This is the body of a gas flow controller; every other piece mounts on it. Datum: centre of the underside, x toward the inlet, z up.

- Panel: 8-32 screws from below at (34.5, 9) and (-34.5, -9).
- Ports: SAE J1926 size 6, both ends, axis z 12.7.
- Inlet bore: disc pack 11.9 diameter, 9.6 long, clamped from x 15.75 by a retainer in the port thread.
- Top face, z 28.6: sensor taps at x 20.6 and 2.6 with 3 x 1 O-rings; M3 at the same x, y ±7; M3 at x 32.7 and -3.7, y ±6.5.
- Valve axis x -22: M22 x 1 stem with 20.75 land; 14.85 bore ring standing at z 22; M4 x 0.5 orifice seated at z 22.5 on a 3.5 x 1 O-ring.

Gas passes the pack, then the valve pocket, then the orifice. Air, 69 bar, 104 bar proof. Keep length under 85 mm and width under 28 mm. We build 3,000 a year.

Pressure, clean gas and many threads in one piece point to 316L, milled from bar and passivated. I keep it to 76.3 x 25.4 x 28.6 mm.

All passages are straight drillings. The inlet steps from the port to a 12 mm bore, whose shoulder at 32 mm depth backs the discs. It goes on at 10.2 mm, then as a 6 mm duct. A 2 mm riser at x -16.6 meets the duct and opens in the pocket beside the orifice. The duct's drill point stops 2.3 mm short of the outlet bore.

The pocket floor lies 2.2 mm above the outlet thread. A 14.6 mm boss, 0.5 mm high, centres the spacer ring. The O-rings for taps and orifice sit in counterbores 0.78 mm deep, which squeeze a 1 mm cord by 22%.

Blind threads have 1.5 mm or more of drilled depth below them for the tap.

The part in CadQuery (millimetres):

```python
"""Block."""

from math import radians, tan
import cadquery as cq

PORT = 14.29
MOUNT = 4.17
FOOT = 22
JET = 4
M3 = 3
M3_CORE = 2.5
M3_TAPPED = 6
M3_DRILLED = 7.5
BLOCK_L, BLOCK_W, BLOCK_H, AXIS_Z, EDGE = 76.3, 25.4, 28.6, 12.7, 0.3
SEAT_D, SEAT_DEEP, SEAT_ANGLE, PORT_CORE = 15.7, 2.5, 12, 12.9  # SAE J1926-1 size 6 port
INLET_TAPPED, INLET_DRILLED = 19.8, 22  # full thread to 17.7, for the retainer
OUTLET_TAPPED, OUTLET_DRILLED = 14.9, 17.1  # full thread to the standard's 12.7
PACK_BORE, PACK_START, MAIN_BORE, MAIN_DEEP, DUCT_D, DUCT_DEEP = 12, 22.4, 10.2, 40, 6, 55.8
VALVE_X = -22
POCKET_D, POCKET_Z, POCKET_TAPPED, BOSS_D, JET_Z = 20.95, 22, 4.6, 14.6, 22.5
FEED_D, FEED_X = 2, VALVE_X + 5.4  # also the size of the sensor taps
JET_CORE, JET_TAPPED, JET_DRILLED, JET_GLAND, TAP_GLAND, GLAND_DEEP = 3.5, 5, 6.5, 5.8, 5.1, 0.78
MOUNTS = [(34.5, 9), (-34.5, -9)]
MOUNT_CORE, MOUNT_TAPPED, MOUNT_DRILLED = 3.4, 5, 6.5
DISC_T = 0.3
DISCS = 32
PACK_END = PACK_START + DISCS * DISC_T
SENSOR_X = 11.6
TAP_SPAN = 18
SENSOR_SCREWS = [(x, y) for y in (7, -7) for x in (-9, 9)]
TAPS = [(-TAP_SPAN / 2, 0), (TAP_SPAN / 2, 0)]
BOX_X = 14.5
FLOOR_SCREWS = [(BOX_X + x, y) for x in (-18.2, 18.2) for y in (-6.5, 6.5)]


def drilled(places, *steps, point=140):
    """A hole down from z = 0 of each place in (diameter, depth) steps; it ends in a point of that angle."""
    points, top = [(0, 0)], 0
    for d, depth in steps:
        points += [(d / 2, -top), (d / 2, -depth)]
        top = depth
    points.append((0, -top - d / 2 * tan(radians(90 - point / 2))))
    hole = cq.Workplane("XZ").polyline(points).close().revolve(360, (0, 0, 0), (0, 1, 0)).val()
    return places.eachpoint(lambda loc: hole.moved(loc), True)


def port(side):
    """A place on the inlet's (1) or outlet's (-1) axis, z outward."""
    return cq.Workplane(cq.Plane((side * BLOCK_L / 2, 0, AXIS_Z), (0, -1, 0), (side, 0, 0)))


def seat_d(depth):
    return SEAT_D - 2 * depth * tan(radians(SEAT_ANGLE))


def seat(side):
    """The port's conical seat, widest at the block's end."""
    start = cq.Vector(side * (BLOCK_L / 2 - SEAT_DEEP), 0, AXIS_Z)
    return cq.Solid.makeCone(seat_d(SEAT_DEEP) / 2, SEAT_D / 2, SEAT_DEEP, start, cq.Vector(side, 0, 0))


def level(z, x=0):
    return cq.Workplane("XY", origin=(x, 0, z))


underside = cq.Workplane(cq.Plane((0, 0, 0), (1, 0, 0), (0, 0, -1)))

result = (
    cq.Workplane("XY")
    .box(BLOCK_L, BLOCK_W, BLOCK_H, centered=(True, True, False))
    .edges()
    .chamfer(EDGE)
    .cut(drilled(port(1), (PORT, INLET_TAPPED), (PORT_CORE, INLET_DRILLED), point=118))  # its cone leads the discs in
    .cut(drilled(port(1), (PACK_BORE, PACK_END), point=180))
    .cut(drilled(port(1), (MAIN_BORE, MAIN_DEEP)))
    .cut(drilled(port(1), (DUCT_D, DUCT_DEEP)))
    .cut(drilled(port(-1), (PORT, OUTLET_TAPPED), (PORT_CORE, OUTLET_DRILLED), point=180))
    .cut(cq.Workplane(obj=seat(1)))
    .cut(cq.Workplane(obj=seat(-1)))
    .cut(drilled(level(BLOCK_H, VALVE_X), (FOOT, POCKET_TAPPED), (POCKET_D, BLOCK_H - POCKET_Z), point=180))
    .union(level(POCKET_Z, VALVE_X).circle(BOSS_D / 2).extrude(JET_Z - POCKET_Z))  # locates the spacer ring
    .cut(drilled(level(JET_Z, VALVE_X), (JET_GLAND, GLAND_DEEP), (JET, JET_TAPPED), (JET_CORE, JET_DRILLED)))
    .cut(drilled(level(JET_Z, FEED_X), (FEED_D, JET_Z - AXIS_Z)))
    .cut(
        drilled(
            level(BLOCK_H, SENSOR_X).pushPoints(TAPS),
            (TAP_GLAND, GLAND_DEEP),
            (FEED_D, BLOCK_H - AXIS_Z - DUCT_D / 2),
        )
    )
    .cut(
        drilled(
            level(BLOCK_H).pushPoints(FLOOR_SCREWS + [(SENSOR_X + x, y) for x, y in SENSOR_SCREWS]),
            (M3, M3_TAPPED),
            (M3_CORE, M3_DRILLED),
        )
    )
    .cut(
        drilled(
            underside.pushPoints([(x, -y) for x, y in MOUNTS]),  # y runs backward seen from below
            (MOUNT, MOUNT_TAPPED),
            (MOUNT_CORE, MOUNT_DRILLED),
        )
    )
)
```
